Two opposite keys stop a ball nut from turning while it slides 600 mm along an anodised aluminium barrel at up to 600 mm/s. Radii are from the screw's axis. A key sits in a round-ended pocket of the nut's carrier, 22 mm long, 16 wide, with its floor at 42 mm radius. It runs in a barrel groove 16.3 mm wide, whose floor is at 56 mm. The carrier's surface is at 49.5 mm, and guide bands at 49.9 mm begin 12.5 mm each side of the pocket's centre. A steel lug travels in the same groove, 39.5 mm from that centre. The pair takes 18 N m steadily and 36 at peak. Grease arrives through a 2 mm hole in the middle of the pocket's floor. The yearly need is 144.

Flank area decides the shape. The pocket allows only 22 mm of length, so the key is a T: a foot in the pocket and a longer shoe that reaches over the guide bands. The shoe is 72 mm long and ends 3.5 mm short of the steel lug.

Its underside is at 50.2 mm radius, 0.3 mm clear of the bands, and its back at 55.5, 0.5 mm off the groove's floor. That leaves flanks of 72 × 5.3 mm. At 18 N m each key takes 18 / (2 × 0.053) = 170 N, or 0.45 MPa, and twice that at peak.

Acetal slides well on the anodised groove and wears before the barrel does. The shoe is 15.9 mm wide, with 0.4 mm of play in the groove. Foot and shoe are milled from plate in one set-up. A 2 mm hole up through the foot meets a cross hole, so grease comes out at both flanks.

CAD program (CadQuery, mm):

```python
"""Guide key. x runs along the screw; z points outward from the foot's underside, which lies 42 mm from the screw's axis."""

import cadquery as cq

KEY_W = 16
KEY_L = 72
KEY_FOOT = 22
KEY_IN = 42
KEY_STEP = 50.2
KEY_OUT = 55.5
KEY_WAY_D = 2


def key_body():
    """The foot, which sits in the carrier between the guide bands, and the shoe, which reaches over them."""
    foot = cq.Workplane("XY").slot2D(KEY_FOOT - 0.1, KEY_W - 0.1).extrude(KEY_STEP - KEY_IN)
    shoe = (
        cq.Workplane("XY", origin=(0, 0, KEY_STEP - KEY_IN))
        .rect(KEY_L, KEY_W - 0.1)
        .extrude(KEY_OUT - KEY_STEP)
        .edges("|Z")
        .fillet(1)
    )
    return foot.union(shoe)


def cut_key_holes(body):
    """Grease comes up through the foot, and out at both flanks."""
    z = (KEY_STEP + KEY_OUT) / 2 - KEY_IN
    up = cq.Workplane("XY").circle(KEY_WAY_D / 2).extrude(z)
    across = cq.Workplane("XZ", origin=(0, 0, z)).circle(KEY_WAY_D / 2).extrude(KEY_W / 2, both=True)
    return body.cut(up).cut(across)


result = cut_key_holes(key_body())
```
